- Keeps a thin aluminium cover from rubbing on the aluminium carriage that runs below it, when someone leans on the cover.
- Sits in a blind hole in the carriage's top face (the datum): 6 mm in diameter, 3.2 mm deep, with a 0.4 mm chamfer at its mouth.
- The cover's underside is 1.0 mm above the datum and normally must not be touched; it sags by up to 0.22 mm.
- Load: up to 50 N on one pad, sliding at up to 120 mm/s, for short spells.
- No lubricant, as optics stand nearby; must not mark an anodised surface.
- Must stay in place without further parts.
- Needed: 600 a year.

Dry sliding on anodised aluminium without marking it suits acetal. The pad is a plain plug turned from rod and parted off, 6.1 in diameter and 3.5 high. The 0.1 mm of interference holds it in its hole, so it needs neither glue nor screw.

It stands 0.3 proud. That leaves 0.7 to the cover, three times its sag, so the pad does not drag in normal use. When the cover is pressed down, it meets plastic while the metal faces are still 0.3 apart.

A 0.4 chamfer round the top keeps the edge from scraping. The flat left inside it is 5.3 across, so 50 N gives 50/22 = 2.3 MPa, which acetal carries easily.

The part in CadQuery (millimetres):

```python
"""Slide pad. z = 0 is its underside, on the floor of the hole; the datum, the carriage's top face, is at z = 3.2."""

import cadquery as cq

LEAD_IN = 0.4
SLIDER_D = 6
SLIDER_SEAT = 3.2
SLIDER_PROUD = 0.3
SLIDER_GRIP = 0.1

radius, height = (SLIDER_D + SLIDER_GRIP) / 2, SLIDER_SEAT + SLIDER_PROUD

result = cq.Workplane("XY").circle(radius).extrude(height).faces(">Z").edges().chamfer(LEAD_IN)
```
